In a pool cleaner's track drive, a gear on the motor's shaft turns an internal ring gear of 57 teeth, module 2, 20°, shifted by 0.4 module, on axes 45 mm apart. Outward from the pad on the hull's side, the 8 mm shaft ends at −6 mm and carries a 2.5 × 12 mm cross pin at −9 mm, a plastic bush runs from −12.8 to 4.3 mm with its bore widening from 13.86 to 14.21 mm, and the ring's teeth lie from 5.7 mm to the wheel's web at 13.7 mm. It runs under water at 154 rpm with 0.45 N m, and 0.95 N m at stall; it must come off by hand once the wheel is away, and 60,000 are needed a year.

The centre distance fixes the teeth: 57 − 2 × 45 / 2 = 12. So few teeth would be undercut, so I shift them by the ring's 0.4 module and thin them slightly for backlash. At stall the tooth force is 0.95 / 0.012 = 79 N. Over the 6.9 mm where the teeth overlap that is about 19 MPa, which acetal takes, and it runs well wet.

The journal fills the bush right up to the teeth, since the load hangs outside it. It tapers with the bore, so it leaves the mould without slides.

A slot, open at the inner end, slides over the cross pin. At stall the pin presses with about 20 MPa. The bush then shuts the pin in, and the wheel's web keeps the gear from sliding out, so there is no screw. Hollows from the outer end leave about 2.5 mm of wall under the teeth and round the journal, against sink marks.

The model, in CadQuery:

```python
"""Drive pinion."""

import math
import cadquery as cq

DRAFT, LEAST = 1, 0.6  # degrees: usual, and on ribs, bores and deep cores
GAP = 0.3  # between mouldings that meet
PAD_X = 122
MODULE = 2
PINION_TEETH = 12
SHIFT = 0.4
BACKLASH = 0.3
GEAR_Z = (4.6, 12.6)
JOURNAL_D = 14
MOTOR_X = 96
SHAFT_D = 8
SHAFT_LONG = 20
CROSS_PIN_AT = 17
DRIVE_SEAL = (SHAFT_D, 16, 5)
SEAL_X = 104


def slope(degrees):
    return math.tan(math.radians(degrees))


def polar(radius, degrees):
    return radius * math.cos(math.radians(degrees)), radius * math.sin(math.radians(degrees))


def turned(points):
    """An outline in (r, z), revolved about z."""
    return cq.Workplane("XZ").polyline(points).close().revolve(360, (0, 0, 0), (0, 1, 0))


def involute(teeth, root, tip, thicker):
    """The outline of a 20 degree gear with a tooth on +x; thicker is added to the tooth at the pitch circle."""
    pitch = MODULE * teeth / 2
    base = pitch * math.cos(math.radians(20))

    def inv(a):
        return math.tan(a) - a

    def half(r):
        thick = MODULE * (math.pi / 2 + 2 * SHIFT * slope(20)) + thicker
        return math.degrees(thick / (2 * pitch) + inv(math.radians(20)) - inv(math.acos(min(base / r, 1))))

    foot = max(root, base)
    radii = [foot + (tip - foot) * k / 4 for k in (0, 1, 2, 3, 4)]
    outline = cq.Workplane("XY", origin=(0, 0, GEAR_Z[0])).moveTo(*polar(root, -half(root)))
    for k in range(teeth):
        at = 360 * k / teeth
        if root < base:
            outline = outline.lineTo(*polar(base, at - half(base)))
        outline = (
            outline.spline([polar(r, at - half(r)) for r in radii])
            .threePointArc(polar(tip, at), polar(tip, at + half(tip)))
            .spline([polar(r, at + half(r)) for r in reversed(radii)])
        )
        if root < base:
            outline = outline.lineTo(*polar(root, at + half(root)))
        outline = outline.threePointArc(
            polar(root, at + 180 / teeth), polar(root, at + 360 / teeth - half(root))
        )
    return outline.close()


def journal_r(z, draft=LEAST):
    return JOURNAL_D / 2 - (GEAR_Z[0] - z) * slope(draft)


def pinion(hub_end, draft):
    """Teeth and journal."""
    pitch, tip = MODULE * PINION_TEETH / 2, journal_r(hub_end, draft)
    gear = involute(
        PINION_TEETH, pitch - MODULE * (1.25 - SHIFT), pitch + MODULE * (1 + SHIFT), -BACKLASH / 2
    ).extrude(GEAR_Z[1] - GEAR_Z[0])
    journal = turned([
        (0, hub_end),
        (tip - 0.6, hub_end),
        (tip, hub_end + 0.6),
        (JOURNAL_D / 2, GEAR_Z[0]),
        (0, GEAR_Z[0]),
    ])
    return gear.union(journal)


SHAFT_END = MOTOR_X + SHAFT_LONG - PAD_X
DRIVE_BUSH_Z = (SEAL_X + DRIVE_SEAL[2] + 0.2 - PAD_X, GEAR_Z[0] - GAP)


def make_drive_pinion():
    """Runs in the drive bush right up to its teeth. It slides on the motor's shaft until its slot takes the cross pin; the wheel's web keeps it there."""
    start, bore = DRIVE_BUSH_Z[0] + 0.6, SHAFT_D / 2 + 0.08
    shaft = turned([
        (0, start),
        (bore + 0.4, start),
        (bore, start + 0.5),
        (bore, SHAFT_END),
        (0, SHAFT_END),
    ])

    slot_top = MOTOR_X + CROSS_PIN_AT + 1.5 - PAD_X
    slot_deep = slot_top - (start - 1)
    wider = 2 * slot_deep * slope(LEAST)
    slot = (
        cq.Workplane("XY", origin=(0, 0, slot_top))
        .rect(16, 2.6)
        .workplane(offset=-slot_deep)
        .rect(16 + wider, 2.6 + wider)
        .loft(ruled=True)
    )

    step, core_top, core_end = GEAR_Z[0] + 2.6, GEAR_Z[0] + 3, SHAFT_END + 2.5
    core = turned([
        (0, GEAR_Z[1]),
        (15.6 / 2, GEAR_Z[1]),
        (15.6 / 2 - (GEAR_Z[1] - step) * slope(2), step),
        (9 / 2 - (core_top - step) * slope(DRAFT), step),
        (9 / 2 - (core_top - core_end) * slope(DRAFT), core_end),
        (0, core_end),
    ])
    return pinion(start, LEAST).cut(shaft).cut(slot).cut(core)


result = make_drive_pinion()
```
